A hydraulic directional valve needs a sliding spool that joins P to A and B to T when moved 12 mm one way, P to B and A to T the other way, and shuts every port in the middle, where slight creep is allowed. It runs in a honed 32 mm bore with 15 mm wide recesses centred at 0 (P), ±23.8 (A, B) and ±47.6 mm (tank); at ±80 mm the bore opens into spring chambers, whose floors at ±131 mm are the end stops, and on each shoulder lies a sprung washer of 24 mm bore, which the spool must lift against 200 N. It passes 400 L/min of mineral oil at up to 350 bar and -20 to +70 °C, should open gently, is pushed by up to 250 bar on either end and is fitted by hand, 3,000 times a year.

The spool is turned from 16MnCr5, notched, case hardened and ground to 31.98 mm. The hard surface keeps the control edges sharp, and 0.02 mm of play keeps creep small.

Each inner land is 25 mm wide and overlaps its recess by 5 mm on both sides, so a 12 mm stroke opens 7 mm. Eight round notches reach 3 mm into these lands. They start the flow gently and still leave 2 mm of overlap.

The 19 mm necks leave π/4 x (32² - 19²) = 521 mm² for the oil, or 12.8 m/s at 400 L/min. At 250 bar the spool meets its stop with 25 x 804 = 20.1 kN, which is 71 MPa in a neck.

Grooves 0.5 mm deep even out the pressure round the lands. The 22 mm stubs pass through washers and springs and end at ±119 mm, 12 mm short of the floors. Both halves are alike, so the spool works either way round.

CAD program (build123d, mm):

```python
"""Main spool."""

from build123d import *

PORTS = {n: (u - 77, 46.05 - v) for n, u, v in (("T", 29.4, 17.5), ("A", 53.2, 74.6), ("P", 77, 17.5), ("B", 100.8, 74.6))}
BODY_L = 190
BORE = 32
PITCH = PORTS["B"][0]
RECESS_W = 15
LEAD_IN = 0.5
SHOULDER = 80
CHAMBER_L = 36
PLAY = 0.02
STROKE, OVERLAP, NECK_D, NECK_R, END_LAND, STUB_D, STUB_R = 12, 5, 19, 3, 60, 22, 0.8
SPOOL_END = BODY_L / 2 + CHAMBER_L - STROKE
LAND = (PITCH - RECESS_W / 2 - OVERLAP, PITCH + RECESS_W / 2 + OVERLAP)
GROOVES, GROOVE = [PITCH - 2, PITCH + 2, *range(END_LAND + 4, SHOULDER, 4)], (1, 0.5)  # balance the pressure
NOTCH_D, NOTCH_DEPTH = 6, 2.5  # soften the opening
LOW = (Align.CENTER, Align.CENTER, Align.MIN)
CUT = Mode.SUBTRACT


def rod(d, z0, z1, mode=Mode.ADD):
    with Locations((0, 0, z0)):
        Cylinder(d / 2, z1 - z0, align=LOW, mode=mode)


def groove(d0, d1, z0, z1):
    add(Pos(0, 0, z0) * make_ring(d1, d0, z1 - z0), mode=CUT)


def drill(at, along, d, depth, lead=0, mode=CUT):
    with Locations(Plane(at, z_dir=along)):
        rod(d, -lead, depth, mode)


def rim(part, z):
    """The largest circle at that height."""
    return part.edges().filter_by(GeomType.CIRCLE).filter_by_position(Axis.Z, z - 0.01, z + 0.01).sort_by(SortBy.RADIUS)[-1]


def make_ring(outer, inner, length):
    with BuildPart() as ring:
        rod(outer, 0, length)
        rod(inner, 0, length, CUT)
    return ring.part


with BuildPart() as spool:
    rod(BORE - PLAY, 0, SHOULDER)
    chamfer(rim(spool, SHOULDER), LEAD_IN)
    rod(STUB_D, SHOULDER, SPOOL_END)
    chamfer(rim(spool, SPOOL_END), 1)
    fillet(spool.edges().filter_by_position(Axis.Z, SHOULDER, SHOULDER).sort_by(SortBy.LENGTH)[0], STUB_R)
    for z in GROOVES:
        groove(BORE - 2 * GROOVE[1], BORE, z - GROOVE[0] / 2, z + GROOVE[0] / 2)
    with BuildSketch(Plane.XZ):
        for z0, z1 in ((-LAND[0], LAND[0]), (LAND[1], END_LAND)):
            with Locations((NECK_D / 2, z0)):
                RectangleRounded(BORE, z1 - z0, NECK_R, align=Align.MIN)
    revolve(axis=Axis.Z, mode=CUT)
    for z in LAND:
        for s in (1, -1):
            drill((0, s * (BORE / 2 - NOTCH_DEPTH), z), (0, s, 0), NOTCH_D, NOTCH_DEPTH + 1)
    mirror(about=Plane.XY)

result = spool.part
```
